Pressure tube of a small air actuator, clamped lengthwise between a gear housing and an end block. Distances run from the housing's face.

- Housing: locating recess of 62.1 mm, 1.2 deep.
- End block: face at 151 mm; a spigot of 57.9 mm with an O-ring reaches 8 mm into the tube.
- Piston: 57.6 mm across, with a guide band and an O-ring of 3.5 mm cord in a groove of 52 mm diameter. The O-ring runs between 107 and 137 mm.
- During assembly the tube is pushed over the fitted piston from the end block's side.
- Air at up to 7 bar on the end block's side. The other side holds a spring and must breathe.
- Two 8 mm tie rods pass 36 mm from the axis.
- Up to 80 °C, 200 a year.

The piston's groove and cord ask for a 58 mm bore, which squeezes the O-ring by 0.5 mm. The locating recess and the tie rods leave room for 62 mm outside. The wall is then 2 mm, and 7 bar puts 0.7 × 29 / 2 = 10 MPa in it. Drawn 6061 tube comes close to this size, but its outside can vary by more than the 0.1 mm of play in the recess. So take 65 mm tube with a 5 mm wall, which leaves 1.5 mm to cut all round both inside and outside, bore it through in one chucking, turn the outside to 62 mm and face it to 152.2 mm.

Both mouths are 59.2 mm wide and taper down to the bore, so neither O-ring meets a sharp edge. At the housing end the wide part is 8 mm long. The 3 mm breather hole lies in it, 4 mm from the housing's face. There the piston's seal passes it freely during assembly, and in service never comes near it.

The part in build123d (millimetres):

```python
"""Cylinder: z runs along its axis toward the end block, and the housing's face lies at z = 46 (NOSE)."""

from build123d import *

NOSE = 46
TUBE_R = 31
BLOCK_Z = 197
CYL_R = 29
TUBE_SEAT = (62.1, 1.2)
Y = Vector(0, 1, 0)
STANDING, CUT = (Align.CENTER, Align.CENTER, Align.MIN), Mode.SUBTRACT


def facing(point, way):
    return Plane(point, z_dir=way).location


def drill(points, way, *steps, sink=0):
    """Holes in the part being built; each step is a diameter and its depth, sink a countersink."""
    with Locations(*[facing(p, way) for p in points]):
        for d, depth in steps:
            Cylinder(d / 2, depth, align=STANDING, mode=CUT)
        if sink:
            Cone(sink / 2, 0.5, sink / 2 - 0.5, align=STANDING, mode=CUT)


def turned(profile, grooves=()):
    """A profile of (r, z) revolved about z; each groove is two radii, its middle and its width."""
    with BuildPart() as part:
        with BuildSketch(Plane.XZ):
            Polygon(*profile, align=None)
            for r0, r1, z, width in grooves:
                with Locations(((r0 + r1) / 2, z)):
                    Rectangle(abs(r1 - r0), width, mode=CUT)
        revolve(axis=Axis.Z)
    return part.part


TUBE_Z = NOSE - TUBE_SEAT[1]
TUBE_OUTSIDE = [(TUBE_R, TUBE_Z), (TUBE_R, BLOCK_Z)]
TUBE_INSIDE = [(CYL_R + 0.6, TUBE_Z), (CYL_R + 0.6, NOSE + 7), (CYL_R, NOSE + 9.5), (CYL_R, BLOCK_Z - 2), (CYL_R + 0.6, BLOCK_Z)]
BREATHER, BREATHER_D = (0, TUBE_R, NOSE + 4), 3  # in the wide mouth, which the O-ring passes freely

with BuildPart() as tube:
    add(turned(TUBE_OUTSIDE + TUBE_INSIDE[::-1]))
    drill([BREATHER], -Y, (BREATHER_D, 5))

result = tube.part
```
